- A fryer's lift-out bowl has a drain valve under its floor. When the bowl is put down on a worktop, the valve's stem must not be pushed open. This part prevents that.
- Datum: the valve's axis and the inside of the bowl's floor, which is 0.6 mm thick.
- Valve: a 20 mm shank passes down through the floor; its full diameter guides parts down to 1.5 mm below the datum. A nut, 30 mm across flats and 10 mm high, clamps from below and is tightened with a socket about 42 mm across.
- The stem ends 32 mm below the datum.
- With the bowl in the fryer, a box's cover lies 36 mm below the datum. An arm 16 mm wide comes from the front and pushes the stem up.
- Load: a full bowl, 42 N, also dragged sideways.
- Oil at 190 °C above; dishwasher.
- 200,000 a year.

The nut already clamps the floor, so the guard is a plate under it with two legs folded down. It needs no fastener of its own.

The legs end 33 mm below the datum: 1 mm past the stem and 3 mm clear of the box's cover. They stand left and right, which leaves the front open for the arm. Their middles are 54 mm apart, so a 42 mm socket fits between them.

It is 304 sheet, 1.21 mm thick, pierced, blanked and bent with a 2 mm inner radius. The 20.2 mm hole centres on the shank's guiding part.

The bowl's weight lies behind the valve, so the bowl leans back until its rear end also touches the worktop. Each leg is 30 mm wide. Dragged sideways, one leg may take nearly all of the 42 N; with a friction of 0.5, it is bent by 21 N × 31 mm = 651 N mm, or 651 / 7.3 = 89 MPa, well below the yield of 304. The legs' corners are rounded to 4 mm, so no point digs into the worktop. Blanking still leaves sharp edges and a burr, which would scratch it when the bowl is dragged and could cut a hand at the sink, so the blanks are tumbled before they are bent. Even then, bare steel may mark a soft worktop.

The model, in CadQuery:

```python
"""Valve guard. The lifted bowl stands on its legs, which reach past the stem."""

import cadquery as cq

SHEET = 0.61
THICK = 1.21
VALVE_D = 20
STEM_END = -32
GUARD_X, GUARD_L, GUARD_END = 27, 30, STEM_END - 1


def block(width, top, r):
    """A block from the guard's end up to top, its upper left and right edges rounded by r."""
    return (
        cq.Workplane("XY", origin=(0, 0, GUARD_END))
        .box(width, GUARD_L, top - GUARD_END, centered=(True, True, False))
        .edges("|Y and >Z")
        .fillet(r)
    )


result = (
    block(2 * GUARD_X + THICK, -SHEET, 2 + THICK)
    .cut(block(2 * GUARD_X - THICK, -SHEET - THICK, 2))
    .edges("|X and <Z")
    .fillet(4)
    .faces(">Z")
    .workplane(origin=(0, 0, 0))
    .hole(VALVE_D + 0.2)
)
```
